- Anchors the closed end of a boom-extension cylinder to the boom.
- Two ears, each 10 mm thick with a 35 mm hole; their outer faces are 188 mm apart.
- The cylinder's eye is 30 mm wide, also with a 35 mm hole, and sits 38 mm to one side of the middle. Spacers keep it there.
- Load: 45 kN across the pin if the cylinder stalls at 230 bar.
- The free end is closed by a loose cap, 42 mm across and 6 mm thick, with a countersunk M8 × 20 screw.
- It must come out to one side for service, with hand tools.
- Outdoors. One per machine, 200 a year.

Bending decides this pin, as the eye sits between ears that are far apart. Between the ears' middles the span is 178 mm and the load acts 51 mm from one end: 45 kN × 51 × 127 / 178, less 45 kN × 30 / 8 for the eye's width, is about 1.47 kNm. On a 35 mm pin that is 350 MPa, right at the yield of plain S355. So it is turned from quenched and tempered 42CrMo4, which yields at roughly twice that, and zinc-plated.

The shank is 0.06 mm under size, to slide in by hand. One end has a head of 42 × 5 mm; the other is chamfered and tapped M8, 18 mm deep, for the cap's screw.

Under the head it is 189 mm long, 1 mm more than the ears' width. The cap tightens against the pin's end and doesn't pull the ears together.

The part in CadQuery (millimetres):

```python
"""Ear pin."""

from math import radians, tan
import cadquery as cq

BOOM_IN = 74
BOOM_T = 10
BOOM_OUT = BOOM_IN + BOOM_T
PINS = {
    "Ear pin": (35, 2 * (BOOM_OUT + BOOM_T)),  # 350 MPa with a stage stalled at the relief's pressure
}
MEDIUM_CAP = (42, 6, 8)
PIN_PLAY, END_PLAY, PIN_HEAD_T = 0.06, 1, 5
PITCH = {3: 0.5, 4: 0.7, 5: 0.8, 6: 1, 8: 1.25, 10: 1.5, 12: 1.75, 16: 2, 20: 2.5}


def blind_thread(d, depth, z, way):
    """Section points of a tapped hole, from its mouth at z to the drill's point on the axis."""
    core, drilled = (d - PITCH[d]) / 2, depth + 3 * PITCH[d]
    return [(d / 2, z), (d / 2, z + way * depth), (core, z + way * depth), (core, z + way * drilled), (0, z + way * (drilled + core / tan(radians(70))))]


name = "Ear pin"

d, length = PINS[name]
r, end, (head, _, screw) = (d - PIN_PLAY) / 2, length + END_PLAY, MEDIUM_CAP
result = (
    cq.Workplane("XZ")
    .polyline([(0, -PIN_HEAD_T), (head / 2 - 1, -PIN_HEAD_T), (head / 2, 1 - PIN_HEAD_T), (head / 2, 0), (r, 0), (r, end - 2), (r - 1, end),
               *blind_thread(screw, 2 * screw + 2, end, -1)])
    .close()
    .revolve(360, (0, 0), (0, 1))
)
```
